- A drive wheel throws up dust and grit from the floor. This part keeps it off open gears nearby.
- Datum: top of the base plate, directly below the axle.
- Wheel: 200 mm diameter, 50 mm wide, axle 67 mm up. With its suspension it rises and falls 15 mm and shifts up to 2 mm lengthwise.
- Beside it: the suspension arm's face is 4 mm from the wheel's inner side, and the frame's side wall 15 mm from its outer side. The arm moves with the wheel; the wall is fixed.
- Above: a turning apron comes down to 190 mm.
- M6 threads are available in the base plate, 120 mm ahead of and behind the axle and 5 mm outboard of the wheel's middle.
- It comes off whenever the wheel is changed. No load but its own weight and grit.
- 400 a year.

Grit leaves the tread mostly in the wheel's own plane, so I put an arch over it and leave the flanks open. I fold it from a strip of 2 mm DC01, 64 mm wide, which fills most of the gap between arm and side wall.

At full rise the wheel's top reaches 182 mm. The arch's underside is at 185 and its top at 187, below the apron's 190. The legs stand 106 mm from the axle inside, which leaves 4 mm when the wheel shifts.

The upper corners are cut at 45 degrees, 60 mm each way. They follow the wheel with two easy bends in place of one square one, and still clear it at full rise.

The feet turn outward and take one M6 screw each, so the guard is off after two screws. It is zinc-plated against damp dust.

The model, in build123d:

```python
"""Wheel guard. Keeps what the tread throws off away from open gears nearby.

Origin: top of the base plate, below the axle, 5 outboard of the wheel's middle; y lengthwise, z up. BASE_Z and GUARD_TOP count from the ground.
"""

from build123d import *

COVER_T = 2
BASE_Z = 25
BASE_T = 8
GUARD = (64, 214, 60)
GUARD_TOP = 220
GUARD_SCREW_Y = 120
FLOOR = BASE_Z + BASE_T
CLEAR = {3: 3.4, 4: 4.5, 5: 5.5, 6: 6.6, 8: 9, 10: 11, 12: 12.5}  # clearance holes
ENDS = (-1, 1)


def folded(plane, t, *line):
    """Section of sheet t thick about a centre line, bent at an inner radius of t."""
    line = [Vector(*p) for p in line]
    ways = [(b - a).normalized() for a, b in zip(line, line[1:])]
    left, right, bends = [], [], []
    for p, a, b in zip(line, ways[:1] + ways, ways + ways[-1:]):
        shift = Vector(-(a + b).Y, (a + b).X) * (t / 2 / (1 + a.dot(b)))
        left.append(p + shift)
        right.append(p - shift)
        if turn := round(a.cross(b).Z, 6):
            bends += [(p + shift, t if turn > 0 else 2 * t), (p - shift, 2 * t if turn > 0 else t)]
    with BuildSketch(plane) as section:
        Polygon(*right, *left[::-1], align=None)
        for corner, radius in bends:
            fillet(section.vertices().sort_by_distance(corner)[0], radius)
    return section.sketch


t, leg, cut, top, toe = COVER_T, GUARD[1] / 2, GUARD[2], GUARD_TOP - FLOOR - COVER_T / 2, GUARD_SCREW_Y + 8
with BuildPart() as part:
    extrude(folded(Plane.YZ, t, (-toe, t / 2), (-leg, t / 2), (-leg, top - cut), (cut - leg, top), (leg - cut, top), (leg, top - cut), (leg, t / 2), (toe, t / 2)), amount=GUARD[0] / 2, both=True)
    with Locations(*[(0, end * GUARD_SCREW_Y) for end in ENDS]):
        Hole(CLEAR[6] / 2)

result = part.part
```
